- One of two supports on which a robot wrist swings, ±135° at up to 410°/s; a drive shaft runs through it.
- Datum: wrist's side face and bend axis; distances run outward.
- Wrist: 42 mm bore, six M3 threads on a 50 mm circle. A shim, 0.5 mm nominal, lies on the face.
- Forearm bearing 40×52×7 from 7.5 to 14.5 mm. The wrist's other side is located endwise, so this side must be free to float.
- Lip seal for a 60 mm track, from 2 to 6 mm.
- Drive shaft's bearing 20×32×10 from 6 to 16 mm; it must stay put endwise.
- A pulley web turns from 18 mm on.
- Radial load 500 N, starts and stops included.
- Wash-down outside, grease inside. 1,500 a year.

Two bearings want the same length of axis, so I nest them. The forearm's bearing goes on a 39.99 mm outside and the shaft's bearing into a 31.99 mm bore, with 4 mm of wall between. End to end they would not fit before the pulley.

The outer seat is a slip fit, so the wrist can float. The inner one is a press fit against a lip, which holds the drive shaft endwise.

A 60 mm flange, 6 mm thick, does two jobs. Its rim is the seal's track, with a ramp for the lip. Its face takes six M3 screws, sunk 3 mm so that the heads stay below the forearm's bearing. A short 41.99 mm spigot centres it in the wrist. The end stops 0.6 mm short of the pulley.

It is turned from C45 bar. The seal track and both bearing seats are ground, because their run-out goes straight into gears and seal.

Where the bore's seat meets the lip there is a relief groove, 2 mm wide and 0.3 mm deep. No wheel can grind into a sharp corner, and without the groove the shaft's bearing may not sit flat. It keeps 8 mm of seat, and the wall over the groove is 3.7 mm.

Plain C45, at about 200 HB, is too soft under a lip seal that meets wash-down, so the flange's rim is induction-hardened to 55 HRC, about 1 mm deep, before it is ground. The screw holes are drilled after hardening: their counterbores come within 2 mm of the track and 1 mm of the ramp's end, and steel so thin could overheat and crack. A carbide cutter sinks them.

CAD program (build123d, mm):

```python
"""Trunnion. z runs outward along the bend axis from the wrist's middle; the wrist's side face is at z = 56."""

from collections import namedtuple
from math import cos, radians, sin, tan
from build123d import *

def polar(r, angle, centre=(0, 0)):
    return centre[0] + r * cos(radians(angle)), centre[1] + r * sin(radians(angle))


def circle_of(count, d, first=0, centre=(0, 0)):
    return [polar(d / 2, first + k * 360 / count, centre) for k in range(count)]


LEAD_IN = 0.4
SMALL_RING_GRIP = 0.01
SLIP = 0.01
CLEAR = {3: 3.4, 4: 4.5, 5: 5.5, 6: 6.6, 8: 9, 16: 18}
Ring = namedtuple("Ring", "bore d width")
B6808 = Ring(40, 52, 7)
B3804 = Ring(20, 32, 10)
SEAL_BEND = Ring(60, 70, 4)
SHORT_RAMP = (1, 2.2)
RING_RAMP = 1
WRIST_HALF = 56
BEVEL_POCKET = 42
TRUNNION_Y, TRUNNION_SCREWS, INPUT_BEARING_Y = (56.5, 62.5), circle_of(6, 50, 30), 62


def level(z):
    return Plane.XY.offset(z)


def side(y):
    """Sketches in (x, z); extrudes toward -y."""
    return Plane.XZ.offset(-y)


def across(x):
    """Sketches in (y, z); extrudes toward +x."""
    return Plane.YZ.offset(x)


def outline(corners, inset=0):
    """A closed outline through corners (u, v) or (u, v, radius)."""
    if sum(a[0] * b[1] - a[1] * b[0] for a, b in zip(corners, [*corners[1:], corners[0]])) < 0:
        corners = corners[::-1]
    points, bends = [Vector(*c[:2]) for c in corners], []
    for k, (corner, p) in enumerate(zip(corners, points)):
        back, on = (points[k - 1] - p).normalized(), (points[(k + 1) % len(points)] - p).normalized()
        radius, half = sum(corner[2:]), radians(back.get_angle(on)) / 2
        reach = radius / tan(half)
        bends.append([p + back * reach, p + (back + on).normalized() * (radius / sin(half) - radius), p + on * reach] if radius else [p])
    with BuildSketch() as sketch:
        with BuildLine():
            for last, bend in zip([bends[-1], *bends], bends):
                Line(last[-1], bend[0])
                if len(bend) == 3:
                    ThreePointArc(*bend)
        make_face()
        if inset:
            offset(amount=-inset)
    return sketch.sketch


def spun(plane, profile, centre=(0, 0)):
    """A profile of (radius, height) or (radius, height, corner radius), revolved about a plane's normal."""
    with BuildPart() as body:
        revolve(Plane.XZ * outline(profile), Axis.Z)
    return plane.location * Pos(*centre) * body.part


def stepped(steps, inside=False, ramp=()):
    """Steps (diameter, from, to) as a contour of (radius, station), with a lead-in on every proud corner; ramp: station, height and length of a seal's longer one."""
    out, points = (-1 if inside else 1), []
    for k, (d, start, end) in enumerate(steps):
        for other, at, way in ((k - 1, start, 1), (k + 1, end, -1)):
            proud = not 0 <= other < len(steps) or out * (d - steps[other][0]) > 2 * LEAD_IN
            height, length = ramp[1:] if ramp and ramp[0] == at else (LEAD_IN, LEAD_IN)
            points += [(d / 2 - out * height, at), (d / 2, at + way * length)][::way] if proud else [(d / 2, at)]
    return points


Turned = namedtuple("Turned", "outside inside ramp", defaults=[(), ()])


def turned(shape):
    bore = stepped(shape.inside, True) if shape.inside else [(0, shape.outside[0][1]), (0, shape.outside[-1][2])]
    return spun(level(0), stepped(shape.outside, ramp=shape.ramp) + bore[::-1])


Cut = namedtuple("Cut", "name kind way top floor d spots pitch through sealed", defaults=[((0, 0),), 0, False, False])


def sign(way):
    return 1 if way[0] == "+" else -1


def spot_plane(way, station, spot=(0, 0), turn=0):
    """The place on a face that looks along way."""
    plane = {"X": across, "Y": side, "Z": level}[way[1]](station)
    normal = Vector(*[sign(way) * (axis == way[1]) for axis in "XYZ"])
    return Plane(plane.from_local_coords(spot), plane.x_dir, normal).location * Rot(0, 0, turn)


def cutter(cut):
    """Kinds: seat (bored to a fit, with a lead-in), bore, sink (flat counterbore), drill (through), ream, tap, countersink."""
    r, depth = cut.d / 2, abs(cut.top - cut.floor)
    profile = [(r, 0), (r, -depth), (0, -depth)]
    if cut.kind == "seat":
        profile[:1] = [(r + RING_RAMP, 0), (r, -RING_RAMP / tan(radians(30)))] if cut.sealed else [(r + LEAD_IN, 0), (r, -LEAD_IN)]
    if cut.kind == "countersink":
        profile[1:] = [(0, -r)]
    if cut.kind == "ream" and not cut.through and cut.d > 12:
        profile[2] = (0, -depth - r * tan(radians(31)))
    if cut.kind == "tap" and not cut.through:
        core, run_out = r - cut.pitch / 2, depth + 2 * cut.pitch
        profile[2:] = [(core, -depth), (core, -run_out), (0, -run_out - core * tan(radians(20)))]
    return spun(level(0), [(0, 0), *profile])


def machine(cuts):
    """Takes the features out of the part that is being built."""
    tools = [(cut, cutter(cut)) for cut in cuts]
    add([spot_plane(cut.way, cut.top, spot) * tool for cut, tool in tools for spot in cut.spots], mode=Mode.SUBTRACT)


WEB_FACE = 74
INPUT_BEARING_END = INPUT_BEARING_Y + B3804.width
TRUNNION_SEAT = TRUNNION_Y[1] - 3
GROOVE = (2, 0.3)  # width and depth of the relief between the inner seat and its lip, where the grinding wheel runs out
# The flange's rim is induction-hardened to 55 HRC before the screw holes are drilled, then ground as the seal's track
TRUNNION = Turned([(BEVEL_POCKET - SLIP, WRIST_HALF - 3, TRUNNION_Y[0]), (SEAL_BEND.bore, *TRUNNION_Y), (B6808.bore - SLIP, TRUNNION_Y[1], WEB_FACE - 0.6)],
                  [(BEVEL_POCKET - 3, WRIST_HALF - 3, INPUT_BEARING_Y - 3), (B3804.d - SMALL_RING_GRIP, INPUT_BEARING_Y - 3, INPUT_BEARING_END - GROOVE[0]),
                   (B3804.d - SMALL_RING_GRIP + 2 * GROOVE[1], INPUT_BEARING_END - GROOVE[0], INPUT_BEARING_END), (B3804.d - 3, INPUT_BEARING_END, WEB_FACE - 0.6)], (TRUNNION_Y[1], *SHORT_RAMP))
TRUNNION_CUTS = [Cut("screws", "drill", "+Z", TRUNNION_Y[1], TRUNNION_Y[0], CLEAR[3], TRUNNION_SCREWS), Cut("counterbores", "sink", "+Z", TRUNNION_Y[1], TRUNNION_SEAT, 6, TRUNNION_SCREWS)]

with BuildPart() as trunnion:
    add(turned(TRUNNION))
    machine(TRUNNION_CUTS)

result = trunnion.part
```
